- Two of these carry a small instrument shelf on a drone's cross brace.
- Datum: the brace's axis; x along the brace, y rearward, z up.
- Brace: a level tube, 16 outside with 2 mm walls. It cannot be drilled between its ends, and the shelf has to be movable along it. Its ends, 20 mm across, are bonded and riveted on after the saddles are slid on.
- Shelf: a flat 3 mm plate above the brace, with 3.4 mm holes at y ±12.5 over each saddle. It runs from y −18 to y 112.
- Load: 1 kg on the shelf, doubled for manoeuvres, at worst at its far edge. Each saddle then holds 1.1 N m against turning.
- Outdoor use, with vibration from the rotors.
- 200 a year.

The saddle has to grip a tube that cannot be drilled, so it is a split clamp with a flat top. It is milled from 10 mm thick 6061-T6, which takes the M3 threads directly.

The bore is 16.1 mm, with a 1.5 mm slit running down between two jaws. An M3 screw closes them 15.5 mm below the axis. With 1 kN in the screw and the jaws bending about the top of the bore, each side presses with roughly 2.7 kN. At a friction of 0.15 on an 8 mm radius, that resists about 6 N m, well over the 1.1 N m needed.

The top lies 10.5 mm above the axis and leaves 2.4 mm of metal over the bore. Two M3 threads, 7 mm deep, stand at y ±12.5, beside the bore and 3 mm clear of it. Below, the sides taper to a 12 mm wide lug, so the screw can be short.

The model, in build123d:

```python
"""Shelf saddle."""

from functools import cache
from build123d import *

X, Y, Z = Vector(1, 0, 0), Vector(0, 1, 0), Vector(0, 0, 1)
SIDES = (-1, 1)
G_HALF = 20.955  # pipe thread G1/2 to ISO 228
PITCH = {2.5: 0.45, 3: 0.5, 4: 0.7, 5: 0.8, 6: 1, G_HALF: 1.814, 22: 1, 27: 1}
CLEAR = {2.5: 2.9, 3: 3.4, 4: 4.5, 5: 5.3}
BOND = 0.1  # play of the open bore on the brace's diameter
LEAD = 0.5  # lead-in chamfer
SLIT = 1.5
LUG_W = 12
BRACE_D = 16
SADDLE_SCREW = 12.5
SADDLE_TOP = 10.5
BRACE_PINCH = 15.5


def rod(at, way, d, length, mode=Mode.ADD):
    add(Solid.make_cylinder(d / 2, length, Plane(at, z_dir=way)), mode=mode)


def block(xs, ys, zs, mode=Mode.ADD):
    spans = [sorted(s) for s in (xs, ys, zs)]
    add(Solid.make_box(*(b - a for a, b in spans), Plane([a for a, _ in spans])), mode=mode)


def drill(at, way, d, depth, lead=0):
    rod(at, way, d, depth, Mode.SUBTRACT)
    if lead:
        add(Solid.make_cone(d / 2 + lead, d / 2, lead, Plane(at, z_dir=way)), mode=Mode.SUBTRACT)


def tap(at, way, d, depth):
    """A blind tapped hole, drilled three pitches deeper than its thread."""
    drill(at, way, d, depth)
    drill(at, way, d - PITCH[d], depth + 3 * PITCH[d])


def outline(*corners):
    """A polygon; a third number rounds that corner."""
    with BuildSketch() as sketch:
        area = sum(a[0] * b[1] - a[1] * b[0] for a, b in zip(corners, corners[1:] + corners[:1]))
        Polygon(*[c[:2] for c in (corners if area > 0 else corners[::-1])], align=None)
        for radius in sorted({c[2] for c in corners if len(c) == 3}):
            spots = [Vector(c[:2]) for c in corners if c[2:] == (radius,)]
            fillet([v for v in sketch.vertices() if v.center() in spots], radius)
    return sketch.sketch


def along_x(sketch, x0, x1, mode=Mode.ADD):
    """Extrudes a sketch drawn in (y, z)."""
    extrude(Plane.YZ.offset(x0) * sketch, x1 - x0, dir=X, mode=mode)


def pinch_hole(at, way, width=LUG_W, d=3):
    """Clearance in the near jaw of a clamp and thread in the far one; at lies in the slit."""
    drill(at, way, CLEAR[d], width / 2)
    drill(at, -way, d, width / 2)


@cache
def make_shelf_saddle():
    half = [(16.5, SADDLE_TOP), (16.5, -2), (LUG_W / 2, -10, 3.2), (LUG_W / 2, -BRACE_PINCH - 3.5)]
    with BuildPart() as piece:
        along_x(outline(*half, *[(-c[0], *c[1:]) for c in half[::-1]]), -5, 5)
        drill((5, 0, 0), -X, BRACE_D + BOND, 10, LEAD)
        block((-5, 5), (-SLIT / 2, SLIT / 2), (-25, 0), Mode.SUBTRACT)
        pinch_hole((0, 0, -BRACE_PINCH), Y)
        for s in SIDES:
            tap((0, s * SADDLE_SCREW, SADDLE_TOP), -Z, 3, 7)
    return piece.part


result = make_shelf_saddle()
```
